The operator of a dividing head cranks its worm shaft with this part, at up to 120 rpm. Distances run outward along the shaft from the shim it seats on.

- Shaft: 12 mm diameter to 37 mm, then M10 with a washer and nut. A key 4 × 4 × 20 mm lies from 9 to 29 mm, 1.5 mm proud.
- Dial: 75 mm across, 25 mm bore, from 4.5 to 28.7 mm. It turns on this part for zeroing, between a 25 mm circlip at its inner end and a 35 mm wave washer that ends at 29 mm.
- A crank grip and a finger peg, each with an M8 stud, 15.5 and 12 mm long.
- Shaft torque: up to 4.6 N m, with 100 N at most on the grip.
- The machine table may lie 46.5 mm from the axis; overhanging its edge is allowed.
- Coolant and oily hands; 600 a year.

The hand force sets the size. For 4.6 N m with at most 100 N, the grip must sit at least 46 mm out. I put it at 48.5 mm, which needs 95 N, on a 120 mm wheel. A 90 mm wheel with its grip equally far inside the rim would need 137 N. The larger rim passes the table's plane by 13.5 mm, which the brief allows.

It is sand-cast in iron, so the dished shape comes from the pattern, and then turned, drilled and broached. The rim is 17 mm thick, enough for the M8 studs.

A 25 mm hub reaches inward from the wheel and carries the dial, with a groove for the circlip. The wave washer presses on a raised land 44 mm across.

The bore is 38 mm long, 1 mm more than the shaft's seat, so the nut clamps the wheel and not the shaft. The keyway runs right through for the broach.

The part in OpenSCAD (millimetres):

```openscad
// Handwheel. Z runs outward along the shaft; the shim's outer face, from which the brief measures, is at HUB_AT = 159.

$fn = 180;
eps = 0.01;

STOCK = 2.5;
PLAY = 0.04;
BOSS_END = 116;
COLLAR_T = 7;
SEAT_D = 12;
SEAT_AT = 158;
HUB_SHIM = 1;
HUB_AT = SEAT_AT + HUB_SHIM;
KEY_W = 4;
KEY_OUT = 1.8;
RING_AT = BOSS_END + COLLAR_T;
RING_TO = 22;
VERNIER_AT = RING_AT + RING_TO;
VERNIER_L = 18;
DIAL_AT = VERNIER_AT + VERNIER_L + 0.5;
// the rim passes the plane of the machine table, so it must overhang the table's edge
HAND_D = 120;
HAND_AT = 188;
HAND_T = 17;
HAND_RECESS = 86;
HAND_SUNK = 2.5;
HAND_HUB = 25;
HAND_SEAT = 42;
DISH_D = 60;
DISH_AT = 197;
// DIN 471
CLIP_GROOVE = 23.9;
CLIP_SLOT = 1.3;
CLIP_T = 1.2;
GRIP_R = 48.5;
GRIP_AT = 75;
PEG_AT = -15;
GRIP_M = 8;
PEG_IN = 12;
PITCH = 1.25;  // ISO 261, M8
ARC_STEPS = 16;

function polar(r, angle) = [r * cos(angle), r * sin(angle)];

function unit(v) = v / norm(v);

// The points that replace corner b, between its neighbours a and c.
function corner(a, b, c, size) =
    let (u = unit(a - b), v = unit(c - b))
    size == 0 ? [b] :
    size > 0 ? [b + size * u, b + size * v] :
    let (
        r = -size,
        half = acos(u * v) / 2,
        centre = b + unit(u + v) * r / sin(half),
        start = b + u * r / tan(half) - centre,
        from = atan2(start[1], start[0]),
        sweep = sign(cross(v, u)) * (180 - 2 * half)
    )
    [for (i = [0 : ARC_STEPS]) centre + polar(r, from + sweep * i / ARC_STEPS)];

// A polygon; a third number at a corner is a chamfer, or, if negative, a radius.
module outline(corners) {
    n = len(corners);
    points = [for (c = corners) [c[0], c[1]]];
    polygon([
        for (i = [0 : n - 1])
            each corner(points[(i + n - 1) % n], points[i], points[(i + 1) % n],
                        len(corners[i]) == 3 ? corners[i][2] : 0)
    ]);
}

// The half section of a turned piece, from corners [diameter, z].
module section(corners) {
    outline([for (c = corners) len(c) == 3 ? [c[0] / 2, c[1], c[2]] : [c[0] / 2, c[1]]]);
}

module drilled(d, depth) {
    translate([0, 0, -depth]) cylinder(d = d, h = depth + eps);
}

module tapped(m, depth, pitch = PITCH) {
    drilled(m, depth);
    drilled(m - pitch, depth + 2 * pitch);
}

module groove(d, z, width) {
    rotate_extrude()
        section([[d, z], [d + 20, z], [d + 20, z + width], [d, z + width]]);
}

module handwheel_section() {
    outer = HAND_AT + HAND_T;
    section([
        [SEAT_D, HUB_AT, 0.5],
        [HAND_HUB - PLAY, HUB_AT, 0.5],
        [HAND_HUB - PLAY, HAND_AT],
        [HAND_D, HAND_AT, -1.5],
        [HAND_D, outer, -1.5],
        [DISH_D + 8, outer],
        [DISH_D, DISH_AT],
        [SEAT_D, DISH_AT, 0.5]
    ]);
}

module handwheel_recess() {
    top = HAND_AT - STOCK;
    floor_at = HAND_AT + HAND_SUNK;
    section([
        [HAND_SEAT, top],
        [HAND_RECESS + 2, top],
        [HAND_RECESS - 2, floor_at, -3],
        [HAND_SEAT + 4, floor_at, -3]
    ]);
}

module wheel() {
    difference() {
        rotate_extrude() handwheel_section();
        rotate_extrude() handwheel_recess();
        groove(CLIP_GROOVE, DIAL_AT - CLIP_T, CLIP_SLOT);
        translate([0, -KEY_W / 2, HUB_AT - eps])
            cube([SEAT_D / 2 + KEY_OUT, KEY_W, DISH_AT - HUB_AT + 2 * eps]);
        translate([0, 0, HAND_AT + HAND_T]) {
            translate(polar(GRIP_R, GRIP_AT)) drilled(GRIP_M, HAND_T + eps);
            translate(polar(GRIP_R, PEG_AT)) tapped(GRIP_M, PEG_IN + 1);
        }
    }
}

wheel();
```
